- Conductor from a screw terminal on a breaker's cradle to a track on which a sliding contact of the breaker runs. 69,000 a year.
- Datum: x from the strip's own middle, y rearward from the cradle's front edge, z up from its underside.
- Terminal: M3 screw with a 7 mm washer at z 421.5, on an insulating face at y 48. Walls stand 4.1 to each side.
- Below it the face runs down to z 372 in a passage 3.6 wide. The carrier's edge there has a 1 mm bevel.
- Underside at z 372: ribs stand 1.4 to the left and 2.5 to the right.
- The contact, 1.8 wide, presses up from below. It touches at y 93 with the breaker connected and at y 51 in test. It must have left the strip at y 39, when the breaker is disconnected.
- 400 V, fused at 6 A. Dry indoor air, repeated sliding.

The strip is terminal, conductor and contact track in one, so there is no joint between them. At 69,000 a year it is stamped and formed in a progressive die, from 0.8 mm brass, which bends well and conducts well enough. Nickel plating protects the track from tarnish and wear.

It is 2.2 wide. That covers the 1.8 contact with 0.2 on each side and still clears the nearer rib by 0.3. The section is 1.76 mm², so 6 A makes 3.4 A/mm².

At the top it widens to a tongue of 7 x 8.4 with a 3.3 hole. That seats the whole washer and leaves 0.6 to the walls.

One bend, 0.8 inside radius, turns it under the carrier, where the bevel makes room. The flat track runs from y 48.8 to 100. So the contact still has 2.2 mm of track in test, and has run off the strip well before the breaker is disconnected.

The model, in OpenSCAD:

```openscad
// Even strip.

$fn = 96;

EVEN_SEAT = [48, 421.5];
STRIP_T = 0.8;
STRIP_W = 2.2;
CARRIER_Z = 372;
eps = 0.01;

function polar(centre, radius, angle) = centre + radius * [cos(angle), sin(angle)];

function arc(centre, radius, start, end, steps = $fn / 4) =
    [for (i = [0:steps]) polar(centre, radius, start + (end - start) * i / steps)];

module rect(u0, u1, v0, v1, r) {
    offset(r = r) offset(delta = -r)
        translate([u0, v0]) square([u1 - u0, v1 - v0]);
}

// The edge view of bent sheet, with an inside radius of one thickness.
module folded(face, top, under, end) {
    centre = [face + STRIP_T, under + STRIP_T];
    polygon(concat(
        [[face - STRIP_T, top]],
        arc(centre, 2 * STRIP_T, 180, 270),
        [[end, under - STRIP_T], [end, under]],
        arc(centre, STRIP_T, 270, 180),
        [[face, top]]
    ));
}

// A strip from its screw down the carrier's face and back along its underside.
module terminal_strip(seat) {
    face = seat[0];
    screw_z = seat[1];
    difference() {
        union() {
            rotate([90, 0, 90])
                linear_extrude(STRIP_W, center = true)
                    folded(face, screw_z, CARRIER_Z, 100);
            translate([0, face, 0]) rotate([90, 0, 0])
                linear_extrude(STRIP_T)
                    rect(-3.5, 3.5, screw_z - 4.2, screw_z + 4.2, 0.8);
        }
        translate([0, face + eps, screw_z]) rotate([90, 0, 0])
            cylinder(d = 3.3, h = STRIP_T + 2 * eps);
    }
}

terminal_strip(EVEN_SEAT);
```
